- Floor and frame of a 1.4 kg robot vacuum; 50,000 a year
- Datum: floor under the middle; x left, y to the tail, z up, mm. Underside at z 11
- Wheel gearboxes (0.15 N m each): seats (±84, 11), (±84, 102.2), z 31
- Brush gearboxes: (±55, −58.8), (±88, −77.8), (±96.3, −25.5), z 32.5; spindles (±66.5, −77)
- Fan: (31, 34.5), (−33, 42), (−31, 108), (38, 110), z 47.2
- Board: (±24, −76), (±31.5, −51.5), z 48.4
- Upper shell: (±84.5, −90), (±78, −10), (±56, 100.5), z 54; 2.9 mm screws from below
- Battery 67 × 37 × 19, y −48.3, from below
- Caster: 3 mm stem at y −87.5, thrust face z 27
- Suction slot 50 × 7, y −18 to −11
- Floor sensors: (±15, −110.2), (±107.6, −12.3), z 18.5
- Wiping holder behind y 72 needs room up to z 14.3; hooks (±103.3, 78.5), (±18, 116), pegs (±70, 102)
- Wheels 65 mm across, outward from x ±106; axle y 30.5, z 32.5
- Bumper: travel 4 mm; springs (±38, −116.7), z 26.5; guide bushes (±109.3, −42); its ribs press the levers of two switches at (±58, −106.3), z 25, and land on buffers at x ±62.9
- Charging socket with 8 mm neck: (−108, 77), z 52
- Power switch: cut-out 13.5 × 8.5 at (−58, 44), from below
- 2.2 mm screws from below: nozzle (±63.5, −14.5), battery hatch (±41.5, −48.3)

Nearly every unit stands on this piece at its own height, so it is one ABS injection moulding with most of its seats as posts. Everything draws along z, and the mould needs no slide.

The floor is 2 mm thick. Battery bay, caster well and wiping recess are hollows in it with walls of about 1.7 mm, which also stiffen the plate. Most posts are 5 mm at the tip for 2.2 mm screws and 6.2 mm for 2.9 mm screws, with 0.55 to 0.7° of draft. The fan's posts stand up to 34 mm above the floor and would be thick at the root, so 3.2 mm holes core them from below.

The heads of the upper shell's screws sit at z 52. Wells at least 6.4 mm wide run up to them from the underside, so that screw and driver reach the seat.

The caster's stem turns in a sleeve 16.5 mm long, more than five times its diameter, which limits how far it can tilt.

The model, in build123d:

```python
"""Chassis."""

import math
from build123d import *

SIDES = (1, -1)
WALL = 2
DRAFT, LEAST_DRAFT = 0.7, 0.55
BODY = (123.3, 129.3, 128, 3.25, 3.5)
INNER = (114.4, 117.4, 117.4, 3.25, 3.25)  # wall behind the bumper
STATIONS = 48
FLOOR_Z, FLOOR_TOP = 11, 13
SKIRT_Z = 17
SPLIT_Z = 32.5
PILOT_S = 1.7
BOSS_S = 5
PILOT_L, CLEAR_L, BOSS_L = 2.3, 3.2, 6.2
ARCH_R = 34.2
FENDER_X, FENDER_T, FENDER_NOTCH = 103.2, 1.6, 6.8  # wall between wheel and gearbox
SHELL_POSTS, POST_Z, POST_BORE = [(84.5, -90), (78, -10), (56, 100.5)], 54, 6.4
SOCKET_Y = 77
SOCKET_Z = 52
SOCKET_X = -108
BUMPER_TRAVEL, GUIDE_TRAVEL = 4, 5.1  # at the buffers, and at a guide bush when that corner is struck
EDGE_Z = 15.5
TAB_X, TAB_W, TAB_Y, TAB_PLAY = 41, 11, -112.5, 2.1  # front tongues, with room to swivel
GUIDE_X = 109.3
GUIDE_Y = -42
GUIDE_TONGUE = (-12, 6)
REBATE_X = 104
TONGUE_TOP = EDGE_Z + 2.5
LEDGE_Z = TONGUE_TOP + 0.2
SPRING_X = 38
SPRING_Z = 26.5
SPRING_SEAT = -116.7
SPRING_D = 6
SPRING_WIRE = 0.4
BUMP_AT = (58, -106.3, 25)
PUSHER_Y = -118.1
BUFFER_X, BUFFER_W = 62.9, 3.4  # the rib lands here, short of the lever's own stop
AXLE_Y = 30.5
WHEEL_R = 32.5
MODULE = 0.5
PINION_Z = 12
WHEEL_Z = 38
BRUSH_Z = 50
CENTRES, BRUSH_CENTRES = MODULE * (PINION_Z + WHEEL_Z) / 2, MODULE * (PINION_Z + BRUSH_Z) / 2
OUTPUT_MODULE, OUTPUT_PINION_Z, OUTPUT_WHEEL_Z = 0.7, 10, 32  # the last stage bears the wheel motor's stall
OUTPUT_CENTRES = OUTPUT_MODULE * (OUTPUT_PINION_Z + OUTPUT_WHEEL_Z) / 2
LEAD_IN = 0.4
DRIVE_X = 76
DRIVE_MOTOR = OUTPUT_CENTRES + 3 * CENTRES
DRIVE_EARS, EAR_Z, EAR_T = (-19.5, DRIVE_MOTOR + 19.5), 8, 3
CAN_D = 24.4
BRUSH_X = 66.5
BRUSH_Y = -77
HUB_LUG = 15
HUB_TOP = 13
FELT_T = 1
BRUSH_LEAN = 60
BRUSH_DEEP = 16.5
BRUSH_SEAT = HUB_TOP + FELT_T + WALL
BRUSH_MOTOR = BRUSH_CENTRES + 2 * CENTRES
BRUSH_EARS = [(10, 19), (10, -19), (BRUSH_MOTOR + 19, 0)]
NECK_D = 10
CASTER_Y = -87.5
CASTER_WELL = 18.8
THRUST_Z = 27
SLEEVE_TOP = 43.5
STEM_D = 3
FAN_Y = 66
FAN_Z = 47.2
FAN_FEET = [(31, -31.5), (-33, -24), (-31, 42), (38, 44)]
SLOT_X, SLOT_FRONT, SLOT_BACK = 25, -18, -11
SLOT_Y = (SLOT_FRONT + SLOT_BACK) / 2
NOZZLE_X = 63.5
SCRAPER_PEGS = [(x, SLOT_BACK + 4) for x in (-20, 0, 20)]
PACK, PACK_Y, BAY_TOP, HATCH_X, HATCH_EAR = (67, 37, 19), -48.3, 32.3, 41.5, 16
BAY_WINDOW = (-24, 24, -66, -42)  # finger and thumb reach the battery's plug through it
BOARD_Z = 48.4
BOARD_POSTS = [(24, -76), (31.5, -51.5)]
BUZZER_AT = (-28, -86)
ROCKER_AT, ROCKER_PANEL = (-58, 44, 15), 1.8
CLIFFS = [(15, -110.2, 0), (-15, -110.2, 180), (107.6, -12.3, -90), (-107.6, -12.3, -90)]  # sensor, and the way its board points
CLIFF_BODY = (10.2, 5.8, 7)
CLIFF_Z = 18.5
CLIFF_SCREW = 9.2
LOOM_X, LOOM_W, LOOM_Y, LOOM_TOP = 67, 7, (-6, 20), 31
RECESS_Y, RECESS_Z, RECESS_T, BAND_INSET = 72, 14.3, 1.7, (2.2, 3.9)  # the chassis floor is raised over it
MOP_HOOKS = [(103.3, 78.5), (18, 116)]
MOP_HOOK_W = 5
MOP_PLAY = 0.15
MOP_PEG = (70, 102)
MOP_PEG_D = 3.4
MOP_GRIP_Y = (76, 82)
BUMP_PITCH = 9.5
ROCKER_CUT = (13.5, 8.5)


def both(points):
    """Each point and its twin on the other side."""
    return [(s * x, *rest) for x, *rest in points for s in SIDES]


def lean(length, draft=DRAFT):
    return abs(length) * math.tan(math.radians(draft))


def polar(r, angle):
    return r * math.cos(math.radians(angle)), r * math.sin(math.radians(angle))


def post(x, y, root, tip, d, draft=DRAFT):
    """A boss or a cored hole along z: d at its tip, wider by the draft at its root."""
    plane = Plane((x, y, root), x_dir=(1, 0, 0), z_dir=(0, 0, tip - root))
    if not draft:
        return Solid.make_cylinder(d / 2, abs(tip - root), plane)
    return Solid.make_cone(d / 2 + lean(tip - root, draft), d / 2, abs(tip - root), plane)


def pilot(x, y, mouth, floor, d):
    """A cored hole for a self-tapping screw: d where the thread grips."""
    return post(x, y, mouth + math.copysign(1, mouth - floor), floor, d - 2 * lean(abs(mouth - floor) - 2.5, LEAST_DRAFT), LEAST_DRAFT)


def bore(x, y, mouth, floor, d, draft=0):
    """A cored hole with a lead-in: d at its floor."""
    way, r = math.copysign(1, floor - mouth), d / 2 + lean(floor - mouth, draft)
    return Pos(x, y) * turned([(0, mouth), (r + LEAD_IN, mouth), (r, mouth + way * LEAD_IN), (d / 2, floor), (0, floor)])


def rod(start, way, length, d):
    return Solid.make_cylinder(d / 2, length, Plane(start, z_dir=way))


def frame(x0, x1, y0, y1, z, r=0, grow=0):
    """A rectangle at height z; r is its corner radius, or (front, rear)."""
    (x0, x1), (y0, y1) = sorted((x0, x1)), sorted((y0, y1))
    wire = Wire.make_polygon([(x0 - grow, y0 - grow, z), (x1 + grow, y0 - grow, z), (x1 + grow, y1 + grow, z), (x0 - grow, y1 + grow, z)])
    face = Face(wire)
    for radius, y in zip(r if isinstance(r, tuple) else (r, r), (y0 - grow, y1 + grow)):
        if radius:
            face = face.fillet_2d(radius + grow, [v for v in face.vertices() if abs(v.Y - y) < 1e-6])
    return face.outer_wire()


def block(x0, x1, y0, y1, root, tip, r=0, draft=DRAFT, grow=0):
    """A rib, pad or pocket along z: of these sizes at its tip, wider by the draft at its root."""
    if not draft:
        return Solid.extrude(Face(frame(x0, x1, y0, y1, root, r, grow)), (0, 0, tip - root))
    return Solid.make_loft([frame(x0, x1, y0, y1, root, r, grow + lean(tip - root, draft)), frame(x0, x1, y0, y1, tip, r, grow)], ruled=True)


def slab(x0=-200, x1=200, y0=-200, y1=200, z0=-20, z1=120):
    return block(x0, x1, y0, y1, z0, z1, draft=0)


def cut(*solids):
    add(list(solids), mode=Mode.SUBTRACT)


def turned(profile):
    """The solid of revolution about z of an outline of (radius, z)."""
    return Solid.revolve(Face(Wire.make_polygon([(r, 0, z) for r, z in profile])), 360, Axis.Z)


def stations(plan, z, inset=0, seam=90):
    """Points all round a plan, which is a superellipse."""
    half, ahead, behind, full_ahead, full_behind = plan
    points = []
    for k in range(STATIONS):
        c, s = polar(1, seam + 360 * k / STATIONS)
        length, full = (behind, full_behind) if s > 0 else (ahead, full_ahead)
        r = (abs(c) ** full + abs(s) ** full) ** (-1 / full)
        points.append(Vector((half - inset) * r * c, (length - inset) * r * s, z))
    return points


def loop(points):
    return Wire([Edge.make_spline(points, periodic=True, parameters=list(range(len(points) + 1)))])


def skin(*bands):
    """A solid from bands of rings, bottom to top; each band is one smooth face."""
    faces = [f for band in bands for f in Shell.make_loft([loop(ring) for ring in band], ruled=len(band) == 2).faces()]
    return Solid(Shell(faces + [Face(loop(bands[0][0])), Face(loop(bands[-1][-1]))])).fix()


def drum(plan, *levels, seam=90):
    """A solid on a plan through levels of (z, inset)."""
    rings = [stations(plan, z, inset, seam) for z, inset in levels]
    return skin(*zip(rings, rings[1:]))


def fender_walls(s, root, tip, reach):
    """Three walls round a wheel; reach is the x at which the front and the rear one end."""
    y0, y1 = AXLE_Y - ARCH_R - 0.8, AXLE_Y + ARCH_R + 0.8
    return [block(s * FENDER_X, s * (FENDER_X + FENDER_T), y0 - FENDER_T, y1 + FENDER_T, root, tip, draft=LEAST_DRAFT),
            block(s * FENDER_X, s * reach[0], y0 - FENDER_T, y0, root, tip, draft=LEAST_DRAFT),
            block(s * FENDER_X, s * reach[1], y1, y1 + FENDER_T, root, tip, draft=LEAST_DRAFT)]


def axle_notch(s):
    return rod((s * (FENDER_X - 1), AXLE_Y, WHEEL_R), (s, 0, 0), FENDER_T + 2, 2 * FENDER_NOTCH)


def brush_unit(s):
    """Place of a brush gearbox: z along the spindle, x toward the motor."""
    return Location((s * BRUSH_X, BRUSH_Y, BRUSH_SEAT), (0, 0, 90 - s * (90 - BRUSH_LEAN)))


def cliff_unit(x, y, turn):
    return Location((x, y, 0), (0, 0, turn))


def spot(place, x, y, z=0):
    return tuple((place * Pos(x, y, z)).position)


BRUSH_POSTS = [spot(brush_unit(s), x, y)[:2] for s in SIDES for x, y in BRUSH_EARS]
DRIVE_POSTS = [(s * (DRIVE_X + EAR_Z), AXLE_Y + x) for s in SIDES for x in DRIVE_EARS]
FAN_POSTS = [(x, FAN_Y + y) for x, y in FAN_FEET]
CLIFF_POSTS = [spot(cliff_unit(*c), CLIFF_SCREW, 0)[:2] for c in CLIFFS]
BUMP_POSTS = both([(BUMP_AT[0] + k * BUMP_PITCH / 2, BUMP_AT[1]) for k in SIDES])


def tongue_pockets(wall):
    """Rebates in which the bumper's tongues slide, grown by a wall."""
    return [pocket for s in SIDES for pocket in (
        block(s * TAB_X - TAB_W / 2 - TAB_PLAY, s * TAB_X + TAB_W / 2 + TAB_PLAY, -125, TAB_Y + BUMPER_TRAVEL + 0.6, FLOOR_Z - 1, LEDGE_Z + wall, grow=wall),
        block(s * REBATE_X, s * 118, -95, GUIDE_Y + GUIDE_TONGUE[1] + GUIDE_TRAVEL + 0.5, FLOOR_Z - 1, LEDGE_Z + wall, grow=wall))]


def floor_hollows(wall):
    """Battery bay, caster well, switch pocket, recesses of the brush hubs and screw wells, grown by a wall."""
    x, y, z = ROCKER_AT
    return [block(-PACK[0] / 2 - 0.3, PACK[0] / 2 + 0.3, PACK_Y - PACK[1] / 2 - 0.2, PACK_Y + PACK[1] / 2 + 0.2, FLOOR_Z - 1, BAY_TOP + wall, 1, grow=wall),
            block(-HATCH_X - 4.8, HATCH_X + 4.8, PACK_Y - HATCH_EAR / 2 - 0.25, PACK_Y + HATCH_EAR / 2 + 0.25, FLOOR_Z - 1, FLOOR_TOP + wall, 3, grow=wall),
            post(0, CASTER_Y, FLOOR_Z - 1, THRUST_Z + 1 + wall, 2 * (CASTER_WELL + wall)),
            *[post(s * BRUSH_X, BRUSH_Y, FLOOR_Z - 1, BRUSH_SEAT - WALL + wall * WALL / RECESS_T, 2 * (HUB_LUG + 1.3 + wall), 3) for s in SIDES],
            block(x - 9.5, x + 9.5, y - 7.2, y + 7.2, FLOOR_Z - 1, z + wall * ROCKER_PANEL / RECESS_T, 2, grow=wall),
            *[post(x, y, FLOOR_Z - 1, POST_Z - WALL + 2 * wall, POST_BORE + 1.7 * wall, LEAST_DRAFT) for x, y in both(SHELL_POSTS)]]


def mop_recess(wall):
    """The room into which the mop holder rises, inside the rear band and through it at the holder's front corners; grown by a wall."""
    ahead = block(-130, 130, RECESS_Y, 140, FLOOR_Z - 1, RECESS_Z + wall, grow=wall)
    inside = drum(BODY, (FLOOR_Z - 2, BAND_INSET[1] - 0.1 - wall), (SKIRT_Z, BAND_INSET[1] + 0.1 - wall), seam=-90)
    return [ahead & inside, block(-130, 130, RECESS_Y - 0.2, MOP_GRIP_Y[1], FLOOR_Z - 1, RECESS_Z)]


root, front_end, rear_start = FLOOR_TOP - 0.5, AXLE_Y - ARCH_R - 1.6, AXLE_Y + ARCH_R + 1.6
with BuildPart() as room:
    add(drum(INNER, (FLOOR_TOP, 2.3), (SPLIT_Z + 1, 2.05)))
    cut(*tongue_pockets(1.6))
with BuildPart() as chassis:
    add((drum(INNER, (FLOOR_Z, 0), (SPLIT_Z, 0.25)) - room.part) & slab(y1=front_end))
    band = drum(BODY, (FLOOR_Z, BAND_INSET[0]), (SKIRT_Z + 3, BAND_INSET[0] + 0.2), seam=-90)
    tail = drum(BODY, (FLOOR_TOP, BAND_INSET[1] + 0.3), (SKIRT_Z + 4, BAND_INSET[1] + 0.15), seam=-90) - mop_recess(RECESS_T)[0]
    add((band - tail) & slab(y0=rear_start))
    add([slab(-FENDER_X - 1, FENDER_X + 1, front_end - 1, rear_start + 1, FLOOR_Z, FLOOR_TOP),
         *[wall for s in SIDES for wall in fender_walls(s, FLOOR_Z, SPLIT_Z, (113.5, 116))]])
    add(floor_hollows(RECESS_T))
    cut(slab(z1=FLOOR_Z))
    add([*[post(x, y, root, BRUSH_SEAT + BRUSH_DEEP, BOSS_S) for x, y in BRUSH_POSTS],
         *[post(x, y, root, WHEEL_R - EAR_T / 2, BOSS_L) for x, y in DRIVE_POSTS],
         *[post(x, y, root, FAN_Z, BOSS_L, LEAST_DRAFT) for x, y in FAN_POSTS],
         *[post(x, y, root, CLIFF_Z, BOSS_S) for x, y in CLIFF_POSTS],
         *[post(x, y, root, BUMP_AT[2], BOSS_S) for x, y in BUMP_POSTS],
         *[post(s * x, y, foot, BOARD_Z, BOSS_S) for (x, y), foot in zip(BOARD_POSTS, (root, BAY_TOP + 1)) for s in SIDES],
         *[post(x, y, root, FLOOR_TOP + 7, BOSS_S) for x, y in both([(HATCH_X, PACK_Y), (NOZZLE_X, SLOT_Y)])],
         *[post(s * GUIDE_X, GUIDE_Y, LEDGE_Z + 1, LEDGE_Z + 9, BOSS_S + 0.6) for s in SIDES],
         post(0, CASTER_Y, THRUST_Z + 2, SLEEVE_TOP, STEM_D + 4)])
    add([cliff_unit(*c) * block(-CLIFF_BODY[0] / 2, CLIFF_BODY[0] / 2, -CLIFF_BODY[1] / 2, CLIFF_BODY[1] / 2, root, CLIFF_Z, 0.2, grow=2.2) for c in CLIFFS])
    for s in SIDES:
        motor_y = AXLE_Y + DRIVE_MOTOR
        add([block(s * 57, s * 58.3, motor_y - 7, motor_y + 7, root, WHEEL_R - CAN_D / 2),  # rest under the wheel motor
             *[block(s * (LOOM_X + k * LOOM_W / 2), s * (LOOM_X + k * (LOOM_W / 2 + 1.2)), y - 2.5, y + 2.5, root, LOOM_TOP) for k in SIDES for y in LOOM_Y],
             block(s * BUFFER_X - BUFFER_W / 2, s * BUFFER_X + BUFFER_W / 2, PUSHER_Y + BUMPER_TRAVEL + 0.05, BUMP_AT[1] - 1.5, FLOOR_Z, BUMP_AT[2] - 0.5),  # ties the switch's boss to the wall too
             block(s * SPRING_X - 3.6, s * SPRING_X + 3.6, SPRING_SEAT, -115, LEDGE_Z, SPLIT_Z, draft=0),
             rod((s * SPRING_X, SPRING_SEAT + 1, SPRING_Z), (0, -1, 0), 3.6, SPRING_D - 2 * SPRING_WIRE - 0.8)])
    add([block(SOCKET_X + 0.06, SOCKET_X + WALL - 0.06, SOCKET_Y - 7.5, SOCKET_Y + 7.5, root, SOCKET_Z + 4, draft=LEAST_DRAFT),  # tab for the charging socket
         *[block(SOCKET_X + 1, SOCKET_X + 6.5, SOCKET_Y + y - 0.65, SOCKET_Y + y + 0.65, root, SOCKET_Z - 8.5, draft=LEAST_DRAFT) for y in (-6.3, 6.3)]])
    cut(*floor_hollows(0), *tongue_pockets(0), *mop_recess(0), *map(axle_notch, SIDES),
        *[block(s * (BUMP_AT[0] - 11), s * (BUMP_AT[0] + 11.5), -125, BUMP_AT[1] + 4, SPLIT_Z + 1, BUMP_AT[2]) for s in SIDES])
    add(post(0, CASTER_Y, THRUST_Z + 1.5, THRUST_Z, STEM_D + 4))  # thrust face of the caster
    x, y, z = ROCKER_AT
    cut(*[pilot(x, y, BRUSH_SEAT + BRUSH_DEEP, FLOOR_TOP + 1, PILOT_S) for x, y in BRUSH_POSTS],
        *[pilot(x, y, WHEEL_R - EAR_T / 2, RECESS_Z + RECESS_T if y > RECESS_Y else FLOOR_TOP, PILOT_L) for x, y in DRIVE_POSTS],
        *[hole for x, y in FAN_POSTS for hole in (pilot(x, y, FAN_Z, FAN_Z - 10, PILOT_L), post(x, y, FLOOR_Z - 1, FAN_Z - 12, 3.2, LEAST_DRAFT))],
        *[pilot(x, y, CLIFF_Z, FLOOR_TOP - 0.4, PILOT_S) for x, y in CLIFF_POSTS],
        *[pilot(x, y, BUMP_AT[2], FLOOR_TOP, PILOT_S) for x, y in BUMP_POSTS],
        *[pilot(x, y, BOARD_Z, BAY_TOP + 3.5, PILOT_S) for x, y in both(BOARD_POSTS)], *[post(x, y, FLOOR_Z - 1, BAY_TOP + 1.5, 2.6, LEAST_DRAFT) for x, y in both(BOARD_POSTS[:1])],
        *[pilot(x, y, mouth, mouth + deep, PILOT_S) for x, y, mouth, deep in both([(HATCH_X, PACK_Y, FLOOR_TOP, 5.5), (NOZZLE_X, SLOT_Y, FLOOR_Z, 7.5), (GUIDE_X, GUIDE_Y, LEDGE_Z, 7.5)])],
        *[post(x, y, POST_Z - 3, POST_Z + 1, CLEAR_L, 0) for x, y in both(SHELL_POSTS)],
        *[post(x, y, FLOOR_Z - 1, FLOOR_TOP + 1, 2.2, 0) for x, y in SCRAPER_PEGS],
        *[post(BUZZER_AT[0] + x, BUZZER_AT[1] + y, FLOOR_Z - 1, FLOOR_TOP + 1, 2, 0) for x, y in [(0, 0), *[polar(3.5, 60 * k) for k in range(6)]]],  # let the buzzer be heard
        *[post(s * BRUSH_X, BRUSH_Y, FLOOR_Z - 1, BRUSH_SEAT + 1, NECK_D + 0.25, 0) for s in SIDES],
        bore(0, CASTER_Y, SLEEVE_TOP, THRUST_Z - 1, STEM_D + 0.12),
        *[cliff_unit(*c) * block(-CLIFF_BODY[0] / 2, CLIFF_BODY[0] / 2, -CLIFF_BODY[1] / 2, CLIFF_BODY[1] / 2, CLIFF_Z + 1, FLOOR_Z - 1, grow=0.15) for c in CLIFFS],
        block(-SLOT_X, SLOT_X, SLOT_FRONT, SLOT_BACK, FLOOR_Z - 1, FLOOR_TOP + 1, 2, 0),
        block(*BAY_WINDOW, BAY_TOP - 1, BAY_TOP + 3, 2, 0), *[bore(x, y, RECESS_Z, SKIRT_Z, MOP_PEG_D + 0.6) for x, y in both([MOP_PEG])],
        block(x - ROCKER_CUT[0] / 2, x + ROCKER_CUT[0] / 2, y - ROCKER_CUT[1] / 2, y + ROCKER_CUT[1] / 2, z - 1, z + 3, draft=0),
        *[slab(x - math.copysign(2.7, x), x + math.copysign(MOP_PLAY, x), y - MOP_HOOK_W / 2 - 0.6, y + MOP_HOOK_W / 2 + 0.6, FLOOR_Z, SKIRT_Z) for x, y in both(MOP_HOOKS)])
    cut(*[post(x, y, POST_Z + 3, POST_Z, BOSS_L + 0.25) for x, y in both(SHELL_POSTS)],  # seats of the shell's bosses
        rod((SOCKET_X - 1, SOCKET_Y, SOCKET_Z), (1, 0, 0), 4, 8.2), block(SOCKET_X - 1, SOCKET_X + 3, SOCKET_Y - 4.1, SOCKET_Y + 4.1, SOCKET_Z + 5, SOCKET_Z))

result = chassis.part
```
